- Closes the magnetic circuit of a motor drive's DC choke. One piece serves above and below the coils; 4,000 are needed a year.
- Datum: middle of the face toward the legs.
- Two core legs, each 60 (x) by 120 (y), end at x ±105. A 5 mm spacer is glued between each leg and this face.
- Steel clamp plates lie on the two sides that face y. Their M8 bolts pass through at x ±70, 30 from the leg face.
- The outlet grille is 72 beyond the upper yoke's leg face.
- Direct current of 480 A with ripple from the rectifier. The overload's crest of 620 A gives 0.26 mH x 620 A / 22 turns = 7.3 mWb. Flux density is to stay under 1.5 T.
- Surroundings: dusty, dry cooling air.

At the overload's crest 7.3 mWb must cross from one leg to the other. I make the yoke 60 mm high and 120 mm deep, the same section as a leg: 7.3 mWb / 0.0072 m² = 1.0 T. The weakest place is beside a bolt hole of 9 mm, where 51 x 120 mm is left, and there it is 1.2 T.

The ripple would drive eddy currents in solid steel, so the yoke is a stack of 240 electrical sheets, 0.5 mm thick. At 4,000 yokes that is 960,000 equal sheets a year, which pays for a stamping die.

The length of 270 mm ends flush with the legs' outer edges, as steel beyond them would carry hardly any flux. The bolts hold the stack between the clamp plates. Their holes lie at half height, so the piece fits either way up. Paint covers the bare cut edges.

The part in CadQuery (millimetres):

```python
"""Yoke."""

import cadquery as cq


def both(*points):
    """Each point and its mirror image in the first coordinate."""
    return [(side * u, v) for u, v in points for side in (-1, 1)]


CLEAR = {3: 3.4, 4: 4.5, 5: 5.5, 6: 6.6, 8: 9, 10: 11, 12: 13.5}
YOKE_L = 270
CORE_W = 60
STACK = 120
YOKE_BOLT_X = 70

result = (
    cq.Workplane("XY")
    .box(YOKE_L, STACK, CORE_W, centered=(True, True, False))
    .cut(
        cq.Workplane("XZ")
        .pushPoints(both((YOKE_BOLT_X, CORE_W / 2)))
        .circle(CLEAR[8] / 2)
        .extrude(STACK / 2, both=True)
    )
)
```
